Pinions at both ends of a shaft push toothed sliders that lift a pallet shuttle's load.

- Rack: module 2.5, 20° pressure angle, 19 mm thick, pitch line 25 mm from the shaft's axis.
- Shaft: 25 mm, with a round-ended key 8 x 7 x 32, its top 15.5 from the axis.
- One end of the pinion sits against a ball bearing and may touch only its inner ring, 33.6 across.
- Measured from that end, the rack lies from 1 to 20 mm on one shaft and from 1.7 to 20.7 on the other. The same pinion must suit both.
- It must be possible to fix it on its key.
- Tooth force 5 kN, or 8 kN if the drive stalls with both ends loaded alike, in both directions, at 15 rpm for a few seconds at a time. The frames are welded, so the mesh needs some backlash.
- 800 a year.

A 25 mm pitch radius at module 2.5 makes 20 teeth. They are hobbed in 16MnCr5, then case-hardened. The form factor is about 0.32 for full teeth, and about 0.28 for these, which are thinned for backlash. By Lewis, 5,000 / (19 x 2.5 x 0.28) = 376 MPa at the root, and 602 MPa in a stall, acceptable for hard teeth in short, slow duty.

The teeth run from 1 to 21 mm, which covers the rack in both positions. The first millimetre is a 33 mm boss that meets the bearing's inner ring only.

Behind the teeth a hub extends the pinion to 40 mm, so the whole 32 mm key lies inside it. The hub is 42 across, under the 43.75 root circle, and the hob runs out over it. An M6 set screw there presses on the key.

The keyway is centred under a tooth, but it is wider than the tooth and reaches under the gaps on both sides. The rim is thinnest there, at 5.8 mm, which is still a little more than the teeth's height of 5.6 mm. The teeth are 0.4 mm thinner than half the pitch for backlash. The bore is ground after hardening and has 0.5 mm lead-ins.

CAD program (build123d, mm):

```python
"""Pinion."""

import math
from functools import cache
from build123d import *

SIDES = (1, -1)
LEAD_IN = 0.5  # chamfer on both ends of the bore
SHAFT = 25
KEY_WIDE = 8
KEY_TOP = 15.8
RING_BOSS = (33, 1)  # on a hub, where it meets a shaft bearing's inner ring
MODULE, PINION_TEETH, PRESSURE_ANGLE, BACKLASH = 2.5, 20, 20, 0.4
PINION_RADIUS, RACK_PITCH = MODULE * PINION_TEETH / 2, MODULE * math.pi
PINION_LONG, PINION_WIDE, PINION_HUB, PINION_SCREW_Z = 40, 20, 42, 31
UP = (0, 0, 1)
RIGHT = (1, 0, 0)


def rod(d, z0, z1, mode=Mode.ADD):
    """A cylinder along z, in the open part."""
    with Locations((0, 0, (z0 + z1) / 2)):
        Cylinder(d / 2, abs(z1 - z0), mode=mode)


def hub_keyway(length):
    """Broached through a hub, on its +x side."""
    Box(KEY_TOP, KEY_WIDE, 2 * length, align=(Align.MIN, Align.CENTER, Align.CENTER), mode=Mode.SUBTRACT)


def set_screw_hole(hub, z):
    """An M6 through a hub, onto its key."""
    with Locations(Plane((0, 0, z), z_dir=RIGHT)):
        rod(6, 0, hub / 2, Mode.SUBTRACT)


def rims(part, *diameters):
    """The round edges of these diameters."""
    return [edge for edge in part.edges().filter_by(GeomType.CIRCLE) if edge.is_closed and any(abs(2 * edge.radius - d) < 0.005 for d in diameters)]


def pinion_outline():
    """Involute teeth, the first of them on the +x axis."""
    pressure = math.radians(PRESSURE_ANGLE)
    base, root, tip = PINION_RADIUS * math.cos(pressure), PINION_RADIUS - 1.25 * MODULE, PINION_RADIUS + MODULE
    involute = lambda angle: math.tan(angle) - angle
    half = lambda r: math.degrees((RACK_PITCH / 2 - BACKLASH) / (2 * PINION_RADIUS) + involute(pressure) - involute(math.acos(min(base / r, 1))))
    polar = lambda r, angle: Vector(r, 0).rotate(Axis.Z, angle)
    step, foot = 360 / PINION_TEETH, root + 0.3 * MODULE
    with BuildSketch() as outline:
        with BuildLine():
            for k in range(PINION_TEETH):
                for side in SIDES:
                    flank = [polar(r, k * step + side * half(r)) for r in (foot, base, PINION_RADIUS, (PINION_RADIUS + tip) / 2, tip)]
                    Spline(*flank)
                ThreePointArc(polar(tip, k * step - half(tip)), polar(tip, k * step), polar(tip, k * step + half(tip)))
                ThreePointArc(polar(foot, k * step + half(foot)), polar(root, (k + 0.5) * step), polar(foot, (k + 1) * step - half(foot)))
        make_face()
    return outline.sketch


@cache
def make_pinion():
    boss, boss_long = RING_BOSS
    with BuildPart() as pinion:
        extrude(Plane.XY.offset(boss_long) * pinion_outline(), amount=PINION_WIDE, dir=UP)
        rod(boss, 0, boss_long)
        rod(PINION_HUB, boss_long + PINION_WIDE, PINION_LONG)
        rod(SHAFT, 0, PINION_LONG, Mode.SUBTRACT)
        chamfer(rims(pinion, SHAFT), LEAD_IN)
        hub_keyway(PINION_LONG)
        set_screw_hole(PINION_HUB, PINION_SCREW_Z)
    return pinion.part


result = make_pinion()
```
